This piece lets the status light of a robot's base shine out all round and covers the lamps.

- Datum: a flat step on the base, 244 mm across. A neck 218 mm across rises 52 mm from it.
- Flat on the step lies a lamp board, 219 mm bore, 236 mm across and 1.6 mm thick, with its lamps on top.
- On the neck, from 52 mm above the step, sits the fixed flange of a reducer, 220 mm across. It overhangs the neck by 1 mm all round.
- From 53.5 mm above the step a part 244 mm across turns at 80°/s. Nothing can be slid on from above, and the cover must come off for service with the arm in place.
- 300 robots a year.
- It may stand 1 mm beyond the step's edge.
- Knocks from cartons, dust, splashes, 0 to 45 °C. No other load.

With a turning part 1.5 mm above the neck, a closed ring could never come off, so each piece is half a ring that is drawn off sideways. Polycarbonate passes the light and takes knocks. It is injection moulded, and peelable silicone holds it.

The section is an angle with 3 mm walls. An upright wall stands round the lamps, and a flange on top reaches in to the neck with 0.1 mm of play. The top stands at 51 mm, 1 mm below the top of the neck, because the reducer's flange reaches 0.9 mm over the ring. Level with the neck, the ring would have no room there: the silicone under the foot, or a moulding a little too tall, would lift the reducer off its seat or jam the ring. The turning part passes 2.5 mm above.

The outside narrows from 245 mm at the foot to 243 mm at the top, so the mould releases it. Inside, the wall clears the board's edge by 1.5 mm. The two ends are cut at 0.6°, again for release: the halves stand 0.2 mm apart at the step and about 1.3 mm at the top. That slit is the price of a simple mould. Left open, the two slits and the play at the neck would let dust and splashes in to the lamps, so the same peelable silicone closes them. The flange's inner edge is coated before each half is pushed on. The ends of the second half get a bead, 2 mm thick at the top and thinner toward the foot, because with the arm in place the slits in the flange can't be filled from above. What squeezes out on top is wiped off before the reducer is seated or, in service, with a thin strip through the 2.5 mm gap. Each time the ring comes off, the silicone is peeled away and renewed.

The part in CadQuery (millimetres):

```python
"""Light ring. One of two halves."""

import math
import cadquery as cq

SEAT = {1: 190, 2: 140, 3: 185, 4: 180, 5: 84, 6: 118}
R50 = 122
STEP, NECK_R = 138, 109  # the light ring stands on this step, round this neck
LIGHT_WALL = 3
LIGHT_HIGH = SEAT[1] - STEP - 1  # clear of the reducer's flange, which overhangs the neck
LIGHT_SEAM, LIGHT_SEAM_DRAFT = 0.2, 0.6  # ring and board are in halves, which come off sideways; silicone fills the ring's slits


def polar(radius, angle):
    return radius * math.cos(math.radians(angle)), radius * math.sin(math.radians(angle))


def chamfered(profile):
    """The corners of an outline; a third number on a point is its chamfer."""
    points = []
    for before, (x, y, *size), after in zip(profile[-1:] + profile[:-1], profile, profile[1:] + profile[:1]):
        if not size:
            points.append((x, y))
        for near in (before, after) if size else ():
            share = size[0] / math.hypot(near[0] - x, near[1] - y)
            points.append((x + (near[0] - x) * share, y + (near[1] - y) * share))
    return points


LIGHT_RING = [(R50 - LIGHT_WALL + 0.5, 0), (R50 + 0.5, 0), (R50 - 0.5, LIGHT_HIGH, 1.5), (NECK_R + 0.1, LIGHT_HIGH),
              (NECK_R + 0.2, LIGHT_HIGH - LIGHT_WALL), (R50 - LIGHT_WALL - 0.5, LIGHT_HIGH - LIGHT_WALL, 0.6)]
LIGHT_SEAM_PLANE = cq.Plane(origin=(0, LIGHT_SEAM / 2, 0), xDir=(1, 0, 0), normal=(0, *polar(1, -LIGHT_SEAM_DRAFT)))

half = cq.Workplane(LIGHT_SEAM_PLANE).rect(3 * R50, 3 * R50).extrude(2 * R50)
ring = (
    cq.Workplane("XZ")
    .polyline(chamfered(LIGHT_RING))
    .close()
    .revolve(360, (0, 0), (0, 1))
    .intersect(half)
)

result = ring
```
